Inside a dry housing, 1,000 A has to pass from a flat braid to the plain copper rod of a penetrator. The rod can't be threaded, and nothing may pull on it or twist it when the joint is tightened.

Datum: the rod's axis, which is level.

- Rod: 24.96 mm in diameter, bare for 30 mm.
- Braid: 6 mm thick, lying flat with its underside 30 mm above the axis. Its two M8 holes are 14 mm inboard and 20 mm outboard of the axis.
- An earthed metal bar runs past, its side 30 mm inboard of the axis. Keep live metal at least 4 mm from it.

The joint must stay cool and come apart for service. Tools reach it from above only. Each vehicle has two rods and we build two vehicles, so make four a year.

A slit block grips the rod nearly all round, so the tightening force closes within the block and never pulls on the rod. Copper carries the current, and tin keeps the contact faces clean. The block is milled from plate 25 mm thick, reamed to 25 mm, drilled, tapped and slit.

At 25 mm thick it fits on the 30 mm of bare rod and touches it over about 1,900 mm², or 0.5 A/mm². The flat top, 30 mm above the axis and 56 mm long, gives the braid about 1,250 mm².

Both screws go in from above. The outboard one crosses the 2 mm slit: it passes freely through the upper jaw, threads into the lower one, and so pinches the rod and presses the braid at once. The inboard one has a blind thread 14 mm deep and only presses the braid. Both stand square to the rod, so their torque can't twist it; 15 N m on the key only bends it sideways, with about 10 MPa, which copper bears easily.

The inboard side is 24 mm from the axis, which leaves 6 mm to the earthed bar.

The part in FreeCAD (millimetres):

```python
"""Rod clamp. It grips the rod over 1900 mm2, and the braid lies on its top over 1250 mm2. No screw pulls on the rod or twists it.

The rod's axis is z, from one face of the block; x points outboard and y up.
"""

import FreeCAD as App
import Part
from FreeCAD import Vector

ROD_BORE = 25
JAW_T = 25
JAW_BACK = -24
JAW_TIP = 32
JAW_LOW = -24
JAW_TOP = 30
JAW_SLIT = 2
JAW_BLIND, JAW_PINCH, JAW_TAP = -14, 20, 14  # its two screws, from the rod's axis, and the depth of the blind thread
PITCH = {3: 0.5, 4: 0.7, 5: 0.8, 6: 1, 8: 1.25, 10: 1.5, 12: 1.75, 16: 2}
CLEAR = {3: 3.4, 4: 4.5, 5: 5.5, 6: 6.6, 8: 9, 10: 11, 12: 13.5, 16: 17}
TAP_DRILL = {3: 2.5, 4: 3.3, 5: 4.2, 6: 5, 8: 6.8, 10: 8.5, 12: 10.2}
DRILL_POINT = 0.3
DOWN = Vector(0, 0, -1)


def pilot_depth(size, depth):
    return depth + 3 * PITCH[size]


def tapped(size, depth):
    """A blind tapped hole that runs down from z = 0."""
    r, floor = TAP_DRILL[size] / 2, pilot_depth(size, depth)
    thread = Part.makeCylinder(size / 2, depth + 1, Vector(0, 0, 1), DOWN)
    pilot = Part.makeCylinder(r, floor, Vector(0, 0, 0), DOWN)
    point = Part.makeCone(r, 0, 2 * r * DRILL_POINT, Vector(0, 0, -floor), DOWN)
    return thread.multiFuse([pilot, point])


def drill(diameter, depth):
    return Part.makeCylinder(diameter / 2, depth, Vector(0, 0, 0), DOWN)


def from_top(tool, x):
    """Set a tool that runs down from z = 0 into the top of the block."""
    turn = App.Rotation(Vector(0, 0, 1), Vector(0, 1, 0))
    place = App.Placement(Vector(x, JAW_TOP, JAW_T / 2), turn)
    return tool.transformed(place.toMatrix())


clamp = Part.makeBox(JAW_TIP - JAW_BACK, JAW_TOP - JAW_LOW, JAW_T, Vector(JAW_BACK, JAW_LOW, 0))
low_corners = [
    e for e in clamp.Edges
    if abs(e.CenterOfMass.y - JAW_LOW) < 0.01 and abs(e.CenterOfMass.z - JAW_T / 2) < 0.01
]
clamp = clamp.makeFillet(4, low_corners)

clamp = clamp.cut(Part.makeCylinder(ROD_BORE / 2, JAW_T + 2, Vector(0, 0, JAW_T + 1), DOWN))
clamp = clamp.cut(Part.makeBox(JAW_TIP, JAW_SLIT, JAW_T, Vector(0, -JAW_SLIT / 2, 0)))
clamp = clamp.cut(from_top(tapped(8, JAW_TAP), JAW_BLIND))
clamp = clamp.cut(from_top(drill(CLEAR[8], JAW_TOP), JAW_PINCH))
clamp = clamp.cut(from_top(drill(8, JAW_TOP - JAW_LOW), JAW_PINCH))

result = clamp
Part.show(result)
```
